Could you do the lid plate for an open cold bath? It lies loose on a flat stainless deck and covers a round opening of 420 mm. Centre of the opening is the datum.

A ring of 416 mm outside diameter, 0.15 kg, gets welded under the plate to centre it. A handle of 8 mm rod, 0.06 kg, stands on top; its two feet are 100 mm apart, symmetric about the centre, each with an M4 thread for a screw from below. Plate, ring and handle together must lift with less than 20 N, by one hand. The bath has to breathe as its level changes, so nothing should seal. Liquid below is glycol-water or ethanol at down to -30 °C, and the lid is wiped with ethanol.

A flat disc is enough, as the ring centres it and its own weight holds it down. It is 304, which welds to the ring and stands the coolant; laser-cut, then polished after welding.

The weight limit sets the thickness. At 1.2 mm and 450 mm diameter the disc weighs 1.51 kg, and with ring and handle the lid lifts with 17 N. In 1.5 mm sheet it would need 20.6 N, over the limit.

The diameter gives 15 mm of overlap all round. The ring has 2 mm of play in the opening, so at least 13 mm remain when the lid lies to one side. It rests metal on metal without a gasket, and air can pass.

Two holes of 4.5 mm, 100 mm apart, take the handle's screws. A single sheet has no insulation, so frost or dew on top has to be accepted.

CAD program (build123d, mm):

```python
"""Lid."""

from build123d import *

SHEET = 1.2
BASE_T = 3
M4_CLEAR = 4.5
LID_D = 450
HANDLE_SPAN = 100
UP = (Align.CENTER, Align.CENTER, Align.MIN)
BOTH = (-1, 1)


def drill(places, d, depth=None):
    """Holes in the part that is being built."""
    with Locations(*places):
        Cylinder(d / 2, 2 * (depth or 2 * BASE_T), mode=Mode.SUBTRACT)


with BuildPart() as part:
    Cylinder(LID_D / 2, SHEET, align=UP)
    drill([(s * HANDLE_SPAN / 2, 0) for s in BOTH], M4_CLEAR)

result = part.part
```
